- Left side member, seen from ahead, of a spraying drone's frame; it carries the tank's shoulder and hides the battery leads.
- Datum: its centre line, x inboard, y aft, z up. Decks lie at z ±20.
- The near faces of the arm stubs cross the line at y -347, swept 13° forward outboard, and y 383, swept 8° aft.
- Deck screws M4: y -332, -302, -272, 255, 310, 365. Dowels 6 mm: y -317, 338.
- Cross members end 15 mm inboard at y -248, 48, 222, with M4 at z ±12. Covers lie 15 mm outboard over the first and last, with M3 at y -260 and 245, z 12.
- Leg sockets below: M4, 16 x 42 pattern, at y -235 and 215.
- Battery guides inboard: M4, y 87 and 171. Battery socket outboard: M3, 68 x 24 about y 105.
- Two 17.5 mm lead bundles enter below near y 5 and 157, and leave inboard near y -296 and 285, each time through a rubber grommet made for a 56 x 20 slot in a 4 mm wall.
- Landing: 970 N midway between the legs.
- 300 a year.

Nearly every neighbour screws into this beam, and leads must run inside it, so it is a closed tube with walls thick enough to tap. I take 30 x 40 mm box tube in 6063-T6 with 4 mm walls, which gives M4 one diameter of thread without inserts. It is sawn with a 13° mitre in front and 8° behind, so each end lies 1 to 2 mm off its stub.

Slots of 56 x 20 mm let the leads in through the floor and out through the inner wall; their length allows a gentle bend. At y -248 and 222 the outer wall has 7.5 mm holes, so the cross members' screw heads sit inside, clear of the covers. At y 48 plain holes take long through screws.

The landing load gives 970 x 0.45/4 = 109 N m. At a floor slot the section modulus falls to about 2,900 mm³, so the stress is 37 MPa. Dowel holes are reamed to 5.98 mm for a press fit.

The part in CadQuery (millimetres):

```python
"""Left beam."""

import math
import cadquery as cq

SIDES = (-1, 1)
CLEAR = {3: 3.4, 4: 4.5, 5: 5.5, 6: 6.6}
FRONT_SWEEP = 13
REAR_SWEEP = 8
STUB = 40
BOX_RADIUS = 1
BEAM_W = 30
BEAM_WALL = 4
BEAM_FRONT, BEAM_REAR = -346, 381
WIRE_SLOT = (56, 20)
WIRE_SLOT_YS = (-296, 285)
FEED_SLOT_YS = (5, 157)
CROSS_YS = (-248, 48, 222)
CROSS_SCREW_Z = 12
BEAM_DECK_YS = {"Front": (-272, -302, -332), "Rear": (255, 310, 365)}
DOWEL_SEAT = 5.98
BEAM_DOWEL_YS = {"Front": -317, "Rear": 338}
SKIRT_SCREW_Z = 12
SKIRT_SCREW_YS = {"Front": -260, "Rear": 245}
GEAR_Y = -10
LEG_TOP_Y = 225
LEG_SCREWS = (16, 42)
BATTERY_Y = 129
GUIDE_SCREW_Y = 42
INLET_Y = 105
INLET_SCREWS = (68, 24)


def grid(across, along):
    return [(i * across / 2, j * along / 2) for i in SIDES for j in SIDES]


def upright(points, d):
    """Holes through the upper and the lower wall."""
    return cq.Workplane("XY").pushPoints(points).circle(d / 2).extrude(STUB, both=True)


def below(points, d):
    """Holes through the lower wall."""
    return cq.Workplane("XY").pushPoints(points).circle(d / 2).extrude(-STUB)


def across(points, d):
    """Holes through both side walls."""
    return cq.Workplane("YZ").pushPoints(points).circle(d / 2).extrude(BEAM_W, both=True)


def sideways(points, d, side):
    """Holes through the side wall at -x or +x."""
    return cq.Workplane("YZ").pushPoints(points).circle(d / 2).extrude(side * BEAM_W)


# box tube with swept ends
length = 2 * (BEAM_REAR + BEAM_W)
front = BEAM_W * math.tan(math.radians(FRONT_SWEEP))
rear = BEAM_W * math.tan(math.radians(REAR_SWEEP))
plan = (
    cq.Workplane("XY")
    .polyline([
        (-BEAM_W, BEAM_FRONT - front),
        (BEAM_W, BEAM_FRONT + front),
        (BEAM_W, BEAM_REAR - rear),
        (-BEAM_W, BEAM_REAR + rear),
    ])
    .close()
    .extrude(STUB, both=True)
)
tube = (
    cq.Workplane("XY")
    .box(BEAM_W, length, STUB)
    .edges("|Y")
    .fillet(BOX_RADIUS)
    .cut(cq.Workplane("XY").box(BEAM_W - 2 * BEAM_WALL, length, STUB - 2 * BEAM_WALL))
    .intersect(plan)
)

# the leads leave the beam into the end boxes
tube = tube.cut(
    cq.Workplane("YZ").pushPoints([(y, 0) for y in WIRE_SLOT_YS]).slot2D(*WIRE_SLOT).extrude(BEAM_W)
)
# the battery feeds come in from below
tube = tube.cut(
    cq.Workplane("XY").pushPoints([(0, y) for y in FEED_SLOT_YS]).slot2D(*WIRE_SLOT, angle=90).extrude(-STUB)
)

# deck screws and dowels
tube = tube.cut(upright([(0, y) for ys in BEAM_DECK_YS.values() for y in ys], 4))
tube = tube.cut(upright([(0, y) for y in BEAM_DOWEL_YS.values()], DOWEL_SEAT))

# cross beam screws
tube = tube.cut(across([(y, z * CROSS_SCREW_Z) for y in CROSS_YS for z in SIDES], CLEAR[4]))
# under the covers the screws' heads lie inside the beam
tube = tube.cut(
    sideways([(y, z * CROSS_SCREW_Z) for y in (CROSS_YS[0], CROSS_YS[-1]) for z in SIDES], 7.5, -1)
)

# leg, skirt, battery guide and inlet screws
tube = tube.cut(below([(x, GEAR_Y + end * LEG_TOP_Y + y) for end in SIDES for x, y in grid(*LEG_SCREWS)], 4))
tube = tube.cut(sideways([(y, SKIRT_SCREW_Z) for y in SKIRT_SCREW_YS.values()], 3, -1))
tube = tube.cut(sideways([(BATTERY_Y + end * GUIDE_SCREW_Y, 0) for end in SIDES], 4, 1))
tube = tube.cut(sideways([(INLET_Y + y, z) for y, z in grid(*INLET_SCREWS)], 3, -1))

result = tube
```
